- Job: the roof of a small racing quadcopter. It covers the circuit boards and carries two radio modules below and a soft fin above.
- Datum: craft centre, y to the nose.
- Four standoffs with M3 threads at (±14, ±27).
- The fin's tail is held by an M2 screw at (0, 11).
- Radio modules are taped to the underside: one 18 by 19 mm centred at (0, −2.5), one 18 by 11 mm centred at (0, −19.5). Their antennas are close by, so the roof should not screen them.
- Loads: a few grams of radios and fin in flight. The arms' loads do not pass through it. When the 0.55 kg craft lands on its back, the fin presses on it between the front standoffs.
- Outdoors, dry. It should be as light as is practical.
- 1,500 a year.

With hardly any load in flight, the choice turns on mass and radio; hard landings on the fin are to be tested. Phenolic laminate is half as dense as aluminium and does not conduct, so it does not screen the antennas. At 2 mm it is stiff enough between standoffs 28 by 54 mm apart.

The plate is wide only at its ends, round the standoffs. Between them it narrows to a 26 mm waist, which still covers the 18 mm radio modules with 4 mm to spare on each side.

The standoff holes are 3.2 mm and the fin's is 2.2 mm. There are also four 2 mm holes on a 20 mm square and eight slots 2 mm wide.

All of this is a flat outline with through holes, so a router cuts it from sheet in one set-up. The same set-up adds a 0.3 mm chamfer to the upper outside edge.

The model, in CadQuery:

```python
"""Top plate."""

import math
import cadquery as cq

POST_X, POST_Y = 14, 27  # standoffs, from the craft's centre
PLATE_T = 2
M3_CLEAR = 3.2
M2_CLEAR = 2.2
PLATE_EDGE = 0.3
TOP_HALF = [(4.3, -27.6, 2), (6.3, -30, 1.5), (10.2, -30, 3), (14, -34.6, 2.5), (18.9, -27.6, 2.5), (13, -11, 12),
            (13, 12.5, 12), (19, 26.5, 3), (15.5, 33, 3), (9, 30.5, 3)]
TOP_SLOT_W = 2
TOP_SLOTS = [((3.5, -8), (3.5, -18.6)), ((9.6, -14.6), (9.6, -20.4)), ((4.8, -22), (6.8, -24)), ((5.5, 15.8), (8.8, 15.8))]
TOP_HOLE, TOP_PATTERN = 2, 20  # 20 x 20 M2 board pattern
FIN_SCREW_Y = 11
SIGNS = [(1, -1), (1, 1), (-1, 1), (-1, -1)]  # the plate's quarters: rear right, front right, front left, rear left


def four(x, y):
    return [(sx * x, sy * y) for sx, sy in SIGNS]


def both_sides(half):
    """The right half of an outline, rear to front, and its mirror image."""
    return half + [(-x, *rest) for x, *rest in half[::-1] if x]


def corner_arcs(corners):
    """For each corner of an outline: where its radius starts, its middle and its end."""
    arcs = []
    for k, (x, y, r) in enumerate(corners):
        here = cq.Vector(x, y)
        a, b = ((cq.Vector(*corners[i % len(corners)][:2]) - here).normalized() for i in (k - 1, k + 1))
        half = a.getAngle(b) / 2
        arcs.append((here + a * (r / math.tan(half)), here + (a + b).normalized() * (r / math.sin(half) - r), here + b * (r / math.tan(half))))
    return arcs


def outline(corners):
    """The closed outline with rounded corners."""
    arcs = corner_arcs(corners)
    wire = cq.Workplane("XY").moveTo(arcs[-1][2].x, arcs[-1][2].y)
    for start, middle, end in arcs:
        wire = wire.lineTo(start.x, start.y).threePointArc((middle.x, middle.y), (end.x, end.y))
    return wire.close()


TOP_OUTLINE = both_sides(TOP_HALF)

plate = outline(TOP_OUTLINE).extrude(PLATE_T).faces(">Z").edges().chamfer(PLATE_EDGE)

for side in (1, -1):
    for (x0, y0), (x1, y1) in TOP_SLOTS:
        length = math.hypot(x1 - x0, y1 - y0) + TOP_SLOT_W
        angle = math.degrees(math.atan2(y1 - y0, side * (x1 - x0)))
        slot = (
            cq.Workplane("XY")
            .center(side * (x0 + x1) / 2, (y0 + y1) / 2)
            .slot2D(length, TOP_SLOT_W, angle)
            .extrude(PLATE_T)
        )
        plate = plate.cut(slot)

plate = (
    plate
    .faces(">Z").workplane(origin=(0, 0, 0)).pushPoints(four(POST_X, POST_Y)).hole(M3_CLEAR)
    .faces(">Z").workplane(origin=(0, 0, 0)).pushPoints(four(TOP_PATTERN / 2, TOP_PATTERN / 2)).hole(TOP_HOLE)
    .faces(">Z").workplane(origin=(0, 0, 0)).pushPoints([(0, FIN_SCREW_Y)]).hole(M2_CLEAR)
)

result = plate
```
